- One of two short arms that, with a long beam, form the cross-shaped base of a bag trolley. 300 a year.
- Datum: the trolley's centre, and the floor.
- Beam: runs through the centre. Its side face, 10 mm from the centre, takes the arm's inner end at right angles.
- Castor: under the arm, 310 mm from the centre, on a pad whose top is 76 mm above the floor.
- Pan: a round steel sheet of 345 mm radius lies on arms and beam, its underside 96 mm above the floor.
- Handle post: 20 mm square, stands on the end of one of the two arms, centred 358 mm from the centre.
- Load: a full bag of 700 N, 340 mm in radius, spread over the pan. On an uneven floor two opposite castors may carry all of it.
- Use: indoors, rolled and steered by one person.

The worst case is a floor where only the two castors under these arms touch. Each then carries 350 N at 310 mm from the centre. Half of the round bag presses down with its centre at 0.424 x 340 = 144 mm. The bending moment at the beam is 350 x (310 - 144) = 58,000 N mm.

Between pad and pan there are 20 mm, so I choose square tube of 20 x 20 x 1.5 mm. With its rounded corners it has a section modulus of about 600 mm³, which gives 58,000 / 600 = 97 MPa. S235 carries that with a factor above two, even without the pan's help.

The arm is 358 mm long, from the beam's face to 368 mm from the centre. That gives the handle post its full 20 mm of seat, just outside the pan.

Both ends are square saw cuts and there are no holes, since everything is welded on. The arm without a post keeps the same length, so one saw setting makes all 300.

The model, in OpenSCAD:

```openscad
// Trolley leg: one arm of the base, drawn upright on its own axis.
// z = 0 is the inner end, at the beam's face 10 mm from the trolley's centre; z runs outward along the arm.

$fn = 96;

THIN = 1.5;
TROLLEY_TUBE = 20;
TROLLEY_R = 358;

eps = 0.01;

module rounded_square(size, r) {
    offset(r = r)
        square(size - 2 * r, center = true);
}

module square_tube(size, t, length) {
    difference() {
        linear_extrude(length)
            rounded_square(size, 1.5 * t);
        translate([0, 0, -eps])
            linear_extrude(length + 2 * eps)
                rounded_square(size - 2 * t, t / 2);
    }
}

square_tube(TROLLEY_TUBE, THIN, TROLLEY_R);
```
